Design the closure under a helicopter's main gearbox. It keeps in the splash oil, holds the lower mast bearing in place and lets the oil be drained.

Take the gearcase's flat, round foot as datum; it is 90 mm across. In its middle is a 62 mm bore with a 0.4 mm chamfer. The bearing's outer ring, also 62 mm, sits 3 mm inside. Four M5 threads, 11 mm deep, lie on a 38 mm radius. The turning mast, 30 mm thick, ends 8 mm below the foot, and its 45 mm nut reaches 4 mm below.

The drain plug is M10 × 1.5 with an 8 mm thread. Gear thrust and rotor weight press down through the bearing ring with up to 1.5 kN. The gearbox is hosed down daily. We build 300 a year.

Everything here is round, so I turn it from 6061-T6 bar.

A 61.96 mm spigot centres the cap in the bore and rises 3 mm, to stop the bearing ring. Inside it a 52 mm cup goes 12 mm below the foot, so the mast's end clears by 4 mm and the nut by 3.5 mm all round. The cup's floor is 8 mm thick, the length of the drain plug's thread, and the plug sits at the centre.

The flange is 88 mm across and 7 mm thick. Its four 5.5 mm holes share the 1.5 kN at under 0.4 kN a screw.

The seal is an O-ring of 1.5 mm cord in a face groove from 63 to 67 mm. That lies outside the bore's chamfer and inside the screws, so no screw needs sealing. A depth of 1.15 mm squeezes the cord by 23%.

The model, in build123d:

```python
"""Sump cap."""

import math
from collections import namedtuple
from build123d import *

Z = Vector(0, 0, 1)
PITCH = {3: 0.5, 4: 0.7, 5: 0.8, 6: 1, 8: 1.25, 10: 1.5, 12: 1.75}
CLEAR = {3: 3.4, 4: 4.5, 5: 5.5, 6: 6.6, 8: 9, 10: 11}
CUT = Mode.SUBTRACT
Bore = namedtuple("Bore", "at along d depth kind")


def drill(at, along, d, depth):
    return Bore(Vector(at), Vector(along), d, depth, "drill")


def tap(at, along, d, depth):
    return Bore(Vector(at), Vector(along), d, depth, "tap")


CORD_DEPTH = 1.15
CORD_WIDTH = 2


def sin(angle):
    return math.sin(math.radians(angle))


def cos(angle):
    return math.cos(math.radians(angle))


def polar(r, angle, z=0):
    return Vector(r * cos(angle), r * sin(angle), z)


def facing(at, way, across=None):
    """The place of a piece whose z axis points that way."""
    return Plane(Vector(at), x_dir=across, z_dir=Vector(way)).location


def outline(corners):
    """A face through corners (u, v) or (u, v, radius)."""
    turn = sum(a[0] * b[1] - a[1] * b[0] for a, b in zip(corners, [*corners[1:], corners[0]]))
    face = Face(Wire.make_polygon([c[:2] for c in (corners if turn > 0 else corners[::-1])]))
    for u, v, radius in (c for c in corners if len(c) > 2):
        face = face.fillet_2d(radius, [face.vertices().sort_by_distance((u, v, 0))[0]])
    return face


def oblong(u0, u1, v0, v1, radius=0):
    return [(u, v, radius) if radius else (u, v) for u, v in ((u0, v0), (u1, v0), (u1, v1), (u0, v1))]


def turned(profile, place=Location(), mode=Mode.ADD):
    """Revolves an outline in (radius, height) about the z axis of its place."""
    return revolve(place * (Plane.XZ * outline(profile)), Axis.Z.located(place), mode=mode)


def ring(inner, outer, z0, z1, edge=0):
    """The profile of a ring between two diameters, with chamfered outer edges."""
    a, b = inner / 2, outer / 2
    return [(a, z0), (b - edge, z0), (b, z0 + edge), (b, z1 - edge), (b - edge, z1), (a, z1)] if edge else oblong(a, b, z0, z1)


def holes(bores):
    """Drills, reams and taps. A tap drill goes three pitches further than the thread, and each hole ends in the drill's point."""
    cutters = []
    for b in bores:
        r = b.d / 2
        core, end = {"tap": (r - PITCH.get(b.d, 0) / 2, b.depth + 3 * PITCH.get(b.d, 0)), "ream": (r - 0.1, b.depth + 1), "drill": (r, b.depth)}[b.kind]
        shape = [(0, 0), (r, 0), (r, b.depth), *([(core, b.depth), (core, end)] if core < r else []), (0, end + 0.6 * core)]
        cutters.append(facing(b.at, b.along) * Solid.revolve(Plane.XZ * outline(shape), 360, Axis.Z))
    if cutters:
        add(cutters, mode=CUT)


CAP_SCREWS = [polar(38, a) for a in range(45, 360, 90)]
SUMP_SEAL_D = 63
SUMP_CAP = [(0, -20), (29, -20), (30, -19), (30, -7), (44, -7), (44, 0), (30.98, 0), (30.98, 2.5), (30.5, 3), (26, 3), (26, -12), (0, -12)]
SUMP_CAP_HOLES = [drill(p, -Z, CLEAR[5], 8) for p in CAP_SCREWS] + [tap((0, 0, -20), Z, 10, 11)]

with BuildPart() as cap:
    turned(SUMP_CAP)
    turned(ring(SUMP_SEAL_D, SUMP_SEAL_D + 2 * CORD_WIDTH, -CORD_DEPTH, 0), mode=CUT)
    holes(SUMP_CAP_HOLES)

result = cap.part
```
